Each stator tooth of a small 48 V motor needs 44 ampere-turns at 2.0 A, and twelve teeth a motor make 120,000 coils a year. The origin is on the motor's axis at the middle of a 21 mm long stack, with x along the tooth: the insulated tooth is 1.95 mm wide with half-round ends, cheeks limit the winding to x = 7.45 to 10.325, and an equal coil sits on the next tooth, 30° further round. Both ends must leave at the rear, at (7.25, -1.18) and (10.6, 1.8), and pass 0.6 mm holes in a 1 mm board that lies 2.7 mm behind the stack, while the end turns stay below that board. Each cheek has a 0.42 mm slot for its end of the wire; the outer cheek's slot has its floor 1.89 mm behind the stack.

At 2.0 A, 44 ampere-turns means 22 turns. I use enamelled copper of 0.355 mm, 0.4 mm over the enamel, which is about the thickest that still fits this slot. A coil has some 1.2 m of it, or 0.21 ohm, and carries 20 A/mm², so it depends on good cooling.

The winder lays 13 straights in each of the first three layers, alternating between the tooth's sides at a pitch of 0.405 mm. Each layer nests in the one below and adds only 0.355 mm. The slot narrows toward the axis, so the fourth layer has just five straights, all at the outer end.

The wire starts at the inner cheek and finishes at the outer one. Its 22 turns are whole, with an even 44 straights, which brings both ends out at the rear. They end flush with the board's far face, ready for soldering. The end turns are half circles and rise to 2.69 mm, just under the board.

CAD program (FreeCAD, mm):

```python
"""Coil. One tooth's winding, about the middle of the stack; both ends reach through the winding board."""

import math
import FreeCAD as App
import Part
from FreeCAD import Vector

sheets = 60
sheet_t = 0.35
stack_len = sheets * sheet_t
slot_floor = 10.45
tooth_w = 1.7
liner_t = 0.125
saddle_r, coil_floor = tooth_w / 2 + liner_t, slot_floor - liner_t
insulator_h = 2.7
wire_d, wire_pitch = 0.4, 0.405  # 0.355 of copper, 0.4 over the enamel
layer_pitch, layer_rise = 0.355, 0.08  # each layer nests in the one below, and crosses it at the ends
layers = (range(12, -1, -1), range(0, 13), range(12, -1, -1), range(0, 5))  # 22 turns: each layer's straights, in half pitches from the slot floor
wire_bend = 0.4
start_r = 7.25
end_place = (10.6, 1.8)
end_rise = 2.1
ring_board_t = 1


def coil_straights():
    """Where each straight of the winding lies, along and across its tooth, and its layer, in the order in which it is wound."""
    places = [(layer, k) for layer, ks in enumerate(layers) for k in ks]
    return [(coil_floor - (k + 1) * wire_pitch / 2, (-1) ** (i + 1) * (saddle_r + wire_pitch / 2 + layer * layer_pitch), layer) for i, (layer, k) in enumerate(places)]


start_place = (start_r, coil_straights()[0][1])
coil_lead_z = stack_len / 2 + insulator_h + ring_board_t


def fillet_polyline(points, radius):
    """The edges of a polyline through the points, its corners rounded."""
    points = [Vector(*p) for p in points]
    edges, start = [], points[0]
    for before, corner, after in zip(points, points[1:], points[2:]):
        u = (before - corner).normalize()
        v = (after - corner).normalize()
        half = u.getAngle(v) / 2
        reach = radius / math.tan(half)
        a, b = corner + u * reach, corner + v * reach
        middle = corner + (u + v).normalize() * (radius / math.sin(half) - radius)
        edges.append(Part.LineSegment(start, a).toShape())
        edges.append(Part.Arc(a, middle, b).toShape())
        start = b
    edges.append(Part.LineSegment(start, points[-1]).toShape())
    return edges


def coil_path():
    """The wire's middle, edge by edge: down the inner cheek's slot, round the tooth, and up the outer cheek's slot."""
    straights, face = coil_straights(), stack_len / 2
    first, last = straights[0][:2], straights[-1][:2]
    edges = fillet_polyline([(*start_place, coil_lead_z), (*start_place, face + 0.8), (*first, face + 0.1), (*first, -face)], wire_bend)
    z = -face
    for i, (here, there) in enumerate(zip(straights, straights[1:])):
        way = (-1) ** (i + 1)
        turn_z = way * (face + (here[2] + there[2]) / 2 * layer_rise)
        if i:
            edges.append(Part.LineSegment(Vector(*here[:2], z), Vector(*here[:2], turn_z)).toShape())
        z = turn_z
        a, b = Vector(*here[:2], z), Vector(*there[:2], z)
        middle = (a + b) * 0.5 + Vector(0, 0, way * (b - a).Length / 2)
        edges.append(Part.Arc(a, middle, b).toShape())
    edges += fillet_polyline([(*last, z), (*last, face + end_rise), (*end_place, face + end_rise), (*end_place, coil_lead_z)], wire_bend)
    return Part.Wire(edges)


path = coil_path()
profile = Part.Wire([Part.Circle(Vector(*start_place, coil_lead_z), Vector(0, 0, 1), wire_d / 2).toShape()])
coil = path.makePipeShell([profile], True, False)

result = coil
Part.show(result)
```
